Needed: the steel end of a robot's arm, where a load-bearing tube meets the shoulder. The arm holds one side of a tray. Datum: the joint face, at shoulder height; heights are upward.

- Shoulder: M8 threads at heights -5.5 and 28 mm. Two 6 mm dowels stand out by 8 mm, one 9.5 mm to one side at height 19, the other 9.5 mm to the other side at -19.
- Arm tube: 20 mm across, upright, its axis 18 mm from the joint face and its top at height -22. It is welded on.
- During assembly a cover with a 53 mm round bore, centred on the tube, slides over this end.
- A guest's lean brings 100 N m in the joint's plane.
- The arm must come off and go back level, although the dowels' pitch varies slightly.
- 200 a year.

The tube's side lies 10 mm from its axis, so 8 mm remain to the joint face, and that is the plate's thickness. It is laser-cut from S235, which welds readily.

It reaches from -56 to 38 mm. The lower 34 mm overlap the tube and give the weld its length; the screws sit above the tube's end, where a key can reach them. The width is held to 31 mm: the plate's corners then lie 23.8 mm from the tube's axis and pass the cover's 26.5 mm radius.

The screws have 9 mm holes and only clamp. The lower dowel gets a close 6.03 mm hole. The upper one gets a slot, 7.5 x 6.05 mm, that points at the lower: it takes up the pitch but still stops rotation. Hole and slot are cut after welding, with the forearm held level, and are masked when the arm is zinc-plated.

CAD program (build123d, mm):

```python
"""Arm flange. The joint face lies on z = 0, with shoulder height at y = 0; y is the height, and z points toward the tube."""

import math
from build123d import *

SIDES = (1, -1)  # signs of the upper and the lower dowel's place
CLEAR = {3: 3.4, 4: 4.5, 5: 5.5, 6: 6.6, 8: 9}
LEAD_IN = 0.5
ARM_BOLTS = (-5.5, 28)
ARM_FLANGE = (31, -56, 38)
SHOULDER_T = 8
DOWEL = (6, 16)
DOWEL_AT = (9.5, 19)
DOWEL_SLIP = 6.03
DOWELS = [(s * DOWEL_AT[0], s * DOWEL_AT[1]) for s in SIDES]
DOWEL_SLOT = (7.5, 6.05)  # the arm's upper dowel stands in a slot that points at the lower one, and so takes up their pitch


def facing(origin, way):
    """A plane whose z points that way, with its x level."""
    way = Vector(way).normalized()
    return Plane(origin, x_dir=(1, 0, 0) if abs(way.Z) > 0.99 else Vector(0, 0, 1).cross(way).normalized(), z_dir=way)


def bolting_plate(size, d, dowels, dowel_d, joint_z):
    """Two screws draw the joint shut, and two dowels bear the tray's moment; their lead-ins lie in the joint's face."""
    with BuildPart() as plate:
        with BuildSketch():
            with Locations((0, (size[1] + size[2]) / 2)):
                RectangleRounded(size[0], size[2] - size[1], 8)
        extrude(amount=SHOULDER_T)
        with Locations(*[(0, y) for y in ARM_BOLTS]):
            Hole(d / 2)
        with Locations(*[facing((x, y, joint_z), (0, 0, joint_z - SHOULDER_T / 2)) for x, y in dowels]):
            CounterSinkHole(dowel_d / 2, DOWEL[0] / 2 + LEAD_IN, counter_sink_angle=90)
    return plate.part


def dowel_slot():
    with BuildSketch() as slot:
        with Locations(DOWELS[0]):
            SlotOverall(*DOWEL_SLOT, rotation=math.degrees(math.atan2(DOWEL_AT[1], DOWEL_AT[0])))
    return slot.sketch


with BuildPart() as flange:
    add(bolting_plate(ARM_FLANGE, CLEAR[8], DOWELS[1:], DOWEL_SLIP, 0))
    extrude(dowel_slot(), SHOULDER_T, mode=Mode.SUBTRACT)
    chamfer(flange.faces().sort_by(Axis.Z)[0].inner_wires().sort_by_distance(DOWELS[0])[0].edges(), LEAD_IN)

result = flange.part
```
